This ring is the air duct of a 230 V filter fan for cabinet doors, and it carries the motor. Measure from the fan's axis and the inlet face. That face sits on a plastic carrier with a 274 mm opening and takes four M4 bolts, one per corner, on a 295 mm circle.

The impeller is 249.5 mm across, and its blade tips turn between 14 and 59 mm. Motor and impeller, an estimated 2.5 kg, hang from a face at 75 mm with four M4 screws on a 58 mm circle. Part of the motor's 55 W of heat leaves there. At the outlet, a wire guard needs four M4 threads on the 295 mm circle.

One corner holds a capacitor, 25 x 47 mm with an M8 stud, and a terminal saddle with two M3 screws 20 mm apart. A four-core cable runs there from the motor. Everything must pass a 291 mm square and end within 90 mm. We need 20,000 a year.

The ring has to guide air, hold the motor and carry off its heat. Plastic would be lighter but would insulate the motor, so I die cast it in A380. Four struts join the motor plate to the tube and stand in the air stream, where they give off heat.

The throat is 253 mm at its narrowest and opens to 255 mm toward the inlet, so the core can draw. That leaves 2 to 3 mm at the blade tips. Both ends are flared. The tube's wall is 2.5 to 3.5 mm and the flanges are 3 mm.

Outside, the ring is a 280 mm square with its corners cut to a 320 mm circle. From the 260 mm tube to a corner there are 30 mm, enough for the 25 mm capacitor, so the electrical parts add no depth. One strut is wider and has a channel, 7.5 mm wide and 6 mm deep, for the cable.

Pads thicken the flanges at the corners, which gives the guard's screws 7 mm of thread. Slides form the outside; the threads are tapped afterwards.

The part in build123d (millimetres):

```python
"""Wall ring.

z is the fan's axis and points to the outlet. The inlet face is at z = 38, and the corners lie on x and y.
"""

from functools import cache
from math import radians, tan
from build123d import *

DRAFT = 1
SLOPE = tan(radians(DRAFT))
WALL = 2
UP = (Align.CENTER, Align.CENTER, Align.MIN)
RING, RING_R, RING_Z, RING_DEPTH, RING_FLANGE = 280, 160, 38, 80, 3
RING_END = RING_Z + RING_DEPTH
THROAT, THROAT_Z, TUBE_R, OUTLET_FLARE = 126.5, 110, 130, 8
INLET_R, INLET_Z, INLET_FLARE = 137, 55, 20
BOLT_R, PAD_Z, GUARD_PAD_Z, GUSSET_Y = 147.5, 44, 111, 18
SPARE_R, SPARE_ANGLES, SPARE_D = 145, (-15, 20), 3.8
STRUT_ANGLE, STRUT_OFFSET, STRUT_W, STRUT_H = 16.5, -19.5, 8.5, 6.5
CHANNEL_W, CHANNEL_Z, NOTCH_Y = 7.5, 112, 18.5
PLATE_R, PLATE_Z, MOTOR_SCREW_R, MOTOR_SCREW_ANGLE, MOTOR_SCREW_Z = 39.5, 113, 29, 25, 115.4
CAP_X = 143.5
CAP_Y = -24
CAP_Z = 108
CAP_FLOOR = 110.5
STRIP_X = 136.5
STRIP_Y = 38.5
STRIP_Z = 79
POLE_PITCH = 10


def level(z):
    return Plane.XY.offset(z)


def outline(points, mode=Mode.ADD):
    """A polygon that faces the way of its sketch."""
    points = list(points)
    area = sum(a[0] * b[1] - a[1] * b[0] for a, b in zip(points, points[1:] + points[:1]))
    return Polygon(*(points if area > 0 else points[::-1]), align=None, mode=mode)


def round_part(points):
    """A solid turned about z from (radius, z) points."""
    with BuildPart() as part:
        with BuildSketch(Plane.XZ):
            outline(points)
        revolve(axis=Axis.Z)
    return part.part


def drafted(width, depth, z0, z1, draft=DRAFT):
    """A block of that size at z0, which narrows toward z1."""
    with BuildPart() as block:
        with BuildSketch(level(z0)):
            Rectangle(width, depth)
        extrude(amount=z1 - z0, taper=draft)
    return block.part


def pin(d, z0, z1, draft=DRAFT):
    """A round boss or core pin of that diameter at z0, which narrows toward z1."""
    return round_part([(0, z0), (d / 2, z0), (d / 2 - abs(z1 - z0) * tan(radians(draft)), z1), (0, z1)])


def on_sides(*points):
    """The given places at each of the four corners."""
    return [Rot(0, 0, 90 * side) * Pos(*point) for side in range(4) for point in points]


STRUTS = [Rot(0, 0, STRUT_ANGLE + 90 * k) * Pos(0, STRUT_OFFSET) for k in range(4)]
MOTOR_SCREWS = [Rot(0, 0, MOTOR_SCREW_ANGLE + 90 * k) * Pos(MOTOR_SCREW_R, 0) for k in range(4)]
SPARE_HOLES = [Rot(0, 0, angle + 90 * k) * Pos(SPARE_R, 0) for k in range(4) for angle in SPARE_ANGLES]
STRIP = Location(Plane((STRIP_X, STRIP_Y, STRIP_Z), x_dir=(0, 0, 1), z_dir=(1, 0, 0)))
STRIP_FIXINGS = [Pos(-POLE_PITCH, 0), Pos(POLE_PITCH, 0)]


def ring_bore(grown=0):
    """The air passage: flared at both ends, and drafted from the throat to the inlet."""
    throat, mouth, lip = THROAT + grown, (INLET_R + grown, RING_Z + grown / 2), (THROAT + OUTLET_FLARE, RING_END - grown)
    with BuildPart() as bore:
        with BuildSketch(Plane.XZ):
            with BuildLine():
                Polyline(lip, (lip[0], RING_END + 1), (0, RING_END + 1), (0, RING_Z - 1), (mouth[0], RING_Z - 1), mouth)
                RadiusArc(mouth, (throat + 1, INLET_Z), INLET_FLARE)
                Line((throat + 1, INLET_Z), (throat, THROAT_Z))
                RadiusArc((throat, THROAT_Z), lip, OUTLET_FLARE - grown)
            make_face()
        revolve(axis=Axis.Z)
    return bore.part


def rib(points, y, thick=3.4):
    """An outside rib from (x, z) points, which thins along x."""
    sides = [Face(Wire.make_polygon([(x, y + side * (thick / 2 - (x - TUBE_R) * SLOPE), z) for x, z in points])) for side in (1, -1)]
    return Solid.make_loft([face.outer_wire() for face in sides], ruled=True)


def round_strut():
    half, shoulder = STRUT_W / 2, THROAT_Z + 2.7
    with BuildPart() as strut:
        with BuildSketch(Plane.YZ.offset(20)):
            with BuildLine():
                Polyline((0.2 - half, shoulder), (-half, THROAT_Z), (half, THROAT_Z), (half - 0.2, shoulder))
                ThreePointArc((half - 0.2, shoulder), (0, THROAT_Z + STRUT_H), (0.2 - half, shoulder))
            make_face()
        extrude(amount=120, dir=(1, 0, 0))
    return strut.part


@cache
def plate_hollow():
    """The dish behind the motor plate."""
    return round_part([(0, THROAT_Z), (PLATE_R + 0.5, THROAT_Z), (PLATE_R - 1, PLATE_Z), (0, PLATE_Z)])


@cache
def ring_front_cuts():
    """Cable notch, and the capacitor's sunk seat with its slot."""
    with BuildPart() as cuts:
        add(Pos(144, NOTCH_Y) * drafted(42, 9.5, RING_END, CHANNEL_Z, 3))
        with BuildSketch(level(RING_END)):
            with Locations((CAP_X + 9.5, CAP_Y)):
                RectangleRounded(40, 20.5, 7)
        extrude(amount=CAP_FLOOR - RING_END, taper=3)
        with BuildSketch(level(CAP_FLOOR)):
            SlotCenterPoint((CAP_X + 10, CAP_Y), (CAP_X, CAP_Y), 8.6)  # M8 stud
        extrude(amount=CAP_Z - CAP_FLOOR)
    return cuts.part


@cache
def make_wall_ring(machined=True):
    rear, front = RING_Z + RING_FLANGE, RING_END - RING_FLANGE
    with BuildPart() as spider:
        add(round_part([(0, THROAT_Z), (PLATE_R + 4, THROAT_Z), (PLATE_R + 3.8, PLATE_Z), (PLATE_R, RING_END), (0, RING_END)]))
        with Locations(*STRUTS[1:]):
            add(round_strut())
        add(STRUTS[0] * Pos(85, 0) * drafted(110, CHANNEL_W + 5, THROAT_Z, RING_END, 2))  # the cable's strut
        add(STRUTS[0] * Pos(66, CHANNEL_W / 2 + 3) * drafted(7, 5, THROAT_Z, RING_END - 3, 2))  # lug beside the cable tie
    with BuildPart() as ring:
        with BuildSketch(Plane.XZ) as section:
            with BuildLine():
                Polyline((TUBE_R, INLET_Z + 1), (TUBE_R, front - 0.5), (RING_R, front + 0.2), (RING_R, RING_END), (0, RING_END), (0, RING_Z), (RING_R, RING_Z), (RING_R, rear - 0.2), (INLET_R, rear + 0.4))
                RadiusArc((INLET_R, rear + 0.4), (TUBE_R, INLET_Z + 1), INLET_FLARE - 1)
            make_face()
            fillet(section.vertices().sort_by_distance((TUBE_R, front))[0], OUTLET_FLARE - 3)
            fillet(section.vertices().sort_by_distance((INLET_R, rear))[0], 3)
        revolve(axis=Axis.Z)
        with PolarLocations(RING / 2 - 4, 4, 45):  # a rib from flange to flange on each side
            with Locations((0, 0, RING_Z + 1)):
                Box(16, 3.6, RING_DEPTH - 2, align=UP)
        Box(RING, RING, 4 * RING_END, rotation=(0, 0, 45), mode=Mode.INTERSECT)
        with PolarLocations(0, 4):  # corners: a rib between two gussets
            add(rib([(125, rear - 1), (141, rear - 1), (141, 52), (134, 60), (134, 99), (141, 107), (141, front + 1), (125, front + 1)], 0))
        with Locations(*on_sides((0, -GUSSET_Y), (0, GUSSET_Y))[1:]):  # none behind the capacitor
            add(rib([(125, rear - 1), (153, rear - 1), (153, rear), (125, 59)], 0))
        for z0, z1 in ((rear - 1, PAD_Z), (front + 1, GUARD_PAD_Z)):  # pads for the bolts and the guard's screws
            with BuildSketch(level(z0)):
                with PolarLocations(BOLT_R, 4):
                    Circle(5.5)
                    outline([(0, -5.5), (0, 5.5), (-22, 6.5), (-22, -6.5)])
            extrude(amount=z1 - z0)
        with BuildSketch(level(CAP_Z)):  # under the capacitor's seat
            outline([(120, CAP_Y - 13.5), (RING_R, CAP_Y - 12.3), (RING_R, CAP_Y + 12.3), (120, CAP_Y + 13.5)])
            Circle(RING_R, mode=Mode.INTERSECT)
        extrude(amount=front + 1 - CAP_Z)
        with Locations(*[STRIP * place for place in STRIP_FIXINGS]):  # bosses under the terminal saddle
            add(pin(8, -18, -WALL, 2))
        add(ring_bore() - spider.part, mode=Mode.SUBTRACT)
        add([plate_hollow(), ring_front_cuts()], mode=Mode.SUBTRACT)
        add(STRUTS[0] * Pos(80, 0) * drafted(100, CHANNEL_W, RING_END, CHANNEL_Z, 3), mode=Mode.SUBTRACT)
        with BuildSketch(level(PLATE_Z)) as window:  # the cable comes up through the plate
            outline([(17.5, -12.5), (36, -31), (44, -31), (38, -5), (21, -4.5)])
            fillet(window.vertices().sort_by(Axis.X)[:2], 4)
        extrude(amount=RING_END - PLATE_Z, taper=-3, mode=Mode.SUBTRACT)
        with Locations(*SPARE_HOLES):
            add([pin(SPARE_D, RING_Z, rear + 1), pin(SPARE_D, RING_END, front - 1)], mode=Mode.SUBTRACT)
        with PolarLocations(BOLT_R, 4):
            add(pin(4.8, RING_Z, PAD_Z, 2), mode=Mode.SUBTRACT)
        with Locations(*MOTOR_SCREWS):
            add([pin(8.2, RING_END, MOTOR_SCREW_Z, 3), pin(4.7, MOTOR_SCREW_Z, PLATE_Z, 3)], mode=Mode.SUBTRACT)
        if machined:
            with Locations((0, 0, GUARD_PAD_Z)), PolarLocations(BOLT_R, 4):
                Cylinder(2, RING_END - GUARD_PAD_Z, align=UP, mode=Mode.SUBTRACT)  # M4
            with Locations(*[STRIP * place for place in STRIP_FIXINGS]):
                add(round_part([(0, 0), (1.5, 0), (1.5, -9.5), (1.25, -9.5), (1.25, -11.5), (0, -12.25)]), mode=Mode.SUBTRACT)  # M3
    return ring.part


result = make_wall_ring()
```
